- Carries the lower ball bearing of a vacuum pump's rotor, which turns at 37,800 rpm, and lets it move slightly in rubber to damp vibration.
- Heights run up the shaft from the bearing's underside.
- Bearing: 12 × 28 × 8 mm. It wears, so it must slide out downwards.
- Pump body: 40 mm bore, with a ceiling at 14 mm. The shaft above the bearing is 16 mm thick.
- Cover below: flat face at −0.3 mm. Its own rubber ring, in a recess 28 mm across and 1.3 mm deep, pushes the bearing's outer ring up.
- Rubber rings to house: 36.5 × 2 mm against the bore, squeezed 12%; 24 × 2 mm against the ceiling, squeezed 20%.
- The rotor presses down with about 310 N (estimate). Its blades turn 1.25 mm above fixed ones.
- Oil rises through the bearing and must leave by one 5 mm passage in the bore's wall, at 10 mm, however the mount has turned.
- Surroundings: oil at about 1 hPa.
- 600 a year.

The bearing has to float, yet come out easily. The mount is turned from stainless steel 304, which needs no coating in the oil.

Its 28.006 mm bore gives the bearing a slip fit. A shoulder of 23.5 mm bore rests on the outer ring only and clears the shaft by 3.75 mm.

The outside is 39.6 mm, so 0.2 mm is free all round, and 0.3 mm at each end. Beyond that, metal stops the mount. It does not stop the bearing on its way down: the outer ring stands over the cover's recess, so rubber alone carries the rotor's 310 N, and the recess's floor is 1.6 mm below. Should the rubber give way, the rotor's blades strike the fixed ones first, after 1.25 mm. The radial ring's groove is centred at 4 mm, half the bearing's height, so side forces do not tilt the mount. Its root of 36.48 mm leaves the ring 1.76 mm. A recess 1.3 mm deep in the top, plus the 0.3 mm gap, leaves the other ring 1.6 mm.

Six 2.5 mm holes lead oil out just above the bearing. From 7.5 mm upward the outside shrinks to 34 mm. Oil can run round in that 3 mm space to the passage, whichever way the mount has turned.

The model, in CadQuery:

```python
"""Bearing mount."""

import cadquery as cq

BEARING = (12, 28, 8)
BEARING_Z = 36
MOUNT_R = 20
CEILING_Z = 50
DAMPER_GAP = 0.3
SPILL_Z = 46


def groove(r, root, start, width):
    return [(r, start), (root, start), (root, start + width), (r, start + width)]


r, bore, top = MOUNT_R - 0.2, BEARING[1] / 2 + 0.003, CEILING_Z - BEARING_Z - DAMPER_GAP
mount = (
    cq.Workplane("XZ")
    .polyline([(bore, 0), (r, 0), *groove(r, MOUNT_R - 1.76, 2.75, 2.5), (r, 7.5), (MOUNT_R - 3, 7.5), (MOUNT_R - 3, top),
               (bore, top), (bore, top - 1.3), (11.75, top - 1.3), (11.75, BEARING[2]), (bore, BEARING[2])])
    .close()
    .revolve(360, (0, 0, 0), (0, 1, 0))
)

# each drilling crosses the whole mount and makes two opposite spill holes
spill_drill = cq.Workplane("YZ", origin=(0, 0, SPILL_Z - BEARING_Z)).circle(2.5 / 2).extrude(MOUNT_R, both=True)
for a in range(30, 180, 60):
    mount = mount.cut(spill_drill.rotate((0, 0, 0), (0, 0, 1), a))

result = mount
```
